If the rotor of our microcentrifuge bursts, this part must keep the pieces inside. Positions are from the rotor's axis and the bench.

The rotor is 131 mm across, widest 70 to 81 mm up, and holds 680 J at full speed.

It surrounds a plastic bowl, from 62 to 101 mm up, and may go lower at the sides. The bowl reaches 81 mm at the front, 97 at 45 degrees from there, 93 at the sides and 78 behind. Outer limits are 85 in front, 105 at the sides and 83 behind.

It rests on four M4 pillars, 56 mm to each side, 24 ahead and behind, tops at 54. The bowl's floor is clamped over them at 56.

A switch sits 82 mm right and 54 ahead; leave 26 mm open there up to 70. A 100 N knob push lands on the front, 67 mm up. 3,000 a year.

Catching 680 J takes a metal that stretches far before it tears, so this is a closed ring of S355 sheet, 2 mm thick. It stands from 64 to 99 mm, round the rotor's widest part.

Its 577 mm length gives 577 x 35 x 2 = 40,400 mm³ of steel. At 355 MPa the whole energy would stretch it by 680 / 14,300 = 5%, against some 16% that such sheet can take.

The outline follows the bowl in bends of 45 to 70 mm radius. Each side has 25 mm of straight wall, because a 20 mm wide shelf folds inward there. The shelf drops to the pillars, widens to 60 mm to reach two of them, and fills the 2 mm under the bowl's floor.

The blank is laser-cut, folded, rolled and butt-welded at the rear, then zinc-plated. Stretch will gather at the weld and at the 28 x 6.5 mm notch for the switch, so a burst test must prove it.

CAD program (CadQuery, mm):

```python
"""Guard."""

from math import sqrt
import cadquery as cq

SEAM_R = 121.5
BASE_Z = 8
BASE_T = 6
FLOOR_Z = BASE_Z + BASE_T
AXIS_Y = 9  # the rotor's axis
STEEL_T = 2
HOOK_X = 59
PAWL_X = HOOK_X + STEEL_T / 2
PAWL_Y = -51.5
POSTS, POST_H = [(x, y) for x in (-56, 56) for y in (-24, 24)], 40
GUARD_Z, GUARD_H, GUARD_CORNERS = 64, 35, [(65, -73, 50), (95, -24, 70), (95, 45.5, 45), (28.5, 88.5, 70)]  # inside the ring: x, y, radius
GUARD_NOTCH, WELD_GAP, SHELF_W, SHELF_BEND = (28, 6.5), 0.2, 20, 3  # the notch clears the door switch; the weld fills the gap at the rear
SHELF_Z = FLOOR_Z + POST_H


def mirrored(half):
    return half + [(-x, y) for x, y in reversed(half)]


def shelf_sheet():
    """The shelf on the right, about the rotor's axis; it folds inward, between pillars and bowl."""
    x, y = POSTS[-1]
    wall_x = GUARD_CORNERS[1][0]
    bend_x, bend_z = wall_x - SHELF_BEND, SHELF_Z + STEEL_T + SHELF_BEND  # the bend's axis
    half = [(x - 6, y + 6), (x + 6, y + 6), (x + 33, SHELF_W / 2), (bend_x, SHELF_W / 2)]
    plate = (
        cq.Workplane("XY", origin=(0, AXIS_Y, SHELF_Z))
        .polyline(half + [(px, -py) for px, py in reversed(half)])
        .close()
        .extrude(STEEL_T)
        .edges("|Z")
        .edges("not >X")
        .fillet(2)
        .faces(">Z")
        .workplane(origin=(0, AXIS_Y, 0))
        .pushPoints([(x, -y), (x, y)])
        .hole(5)
    )
    inner, outer = SHELF_BEND * sqrt(0.5), (SHELF_BEND + STEEL_T) * sqrt(0.5)
    tab = (
        cq.Workplane("XZ", origin=(0, AXIS_Y, 0))
        .moveTo(bend_x, SHELF_Z)
        .threePointArc((bend_x + outer, bend_z - outer), (wall_x + STEEL_T, bend_z))
        .lineTo(wall_x + STEEL_T, GUARD_Z + 5)
        .lineTo(wall_x, GUARD_Z + 5)
        .lineTo(wall_x, bend_z)
        .threePointArc((bend_x + inner, bend_z - inner), (bend_x, SHELF_Z + STEEL_T))
        .close()
        .extrude(SHELF_W / 2, both=True)
    )
    return plate.union(tab)


def guard_inside():
    """The space inside the ring."""
    inside = (
        cq.Workplane("XY", origin=(0, 0, GUARD_Z))
        .polyline(mirrored([corner[:2] for corner in GUARD_CORNERS]))
        .close()
        .extrude(GUARD_H)
    )
    for x, y, radius in GUARD_CORNERS:
        inside = (
            inside.edges("|Z")
            .filter(lambda e: abs(abs(e.Center().x) - x) < 0.01 and abs(e.Center().y - y) < 0.01)
            .fillet(radius)
        )
    return inside


inside, shelf = guard_inside(), shelf_sheet()

# the straight wall by the switch
wall = (
    inside.faces("<Z")
    .edges(cq.selectors.NearestToPointSelector((PAWL_X + 20, PAWL_Y, GUARD_Z)))
    .val()
)
gap = cq.Workplane("XY", origin=(0, 0, GUARD_Z)).box(
    WELD_GAP, SEAM_R, GUARD_H, centered=(True, False, False)
)
notch = cq.Workplane(cq.Plane(wall.Center(), wall.tangentAt(0.5), (0, 0, 1))).box(
    GUARD_NOTCH[0], 10, GUARD_NOTCH[1], centered=(True, True, False)
)

guard = (
    inside.faces("|Z")
    .shell(STEEL_T)
    .cut(gap)
    .cut(notch)
    .union(shelf)
    .union(shelf.mirror("YZ"))
)

result = guard
```
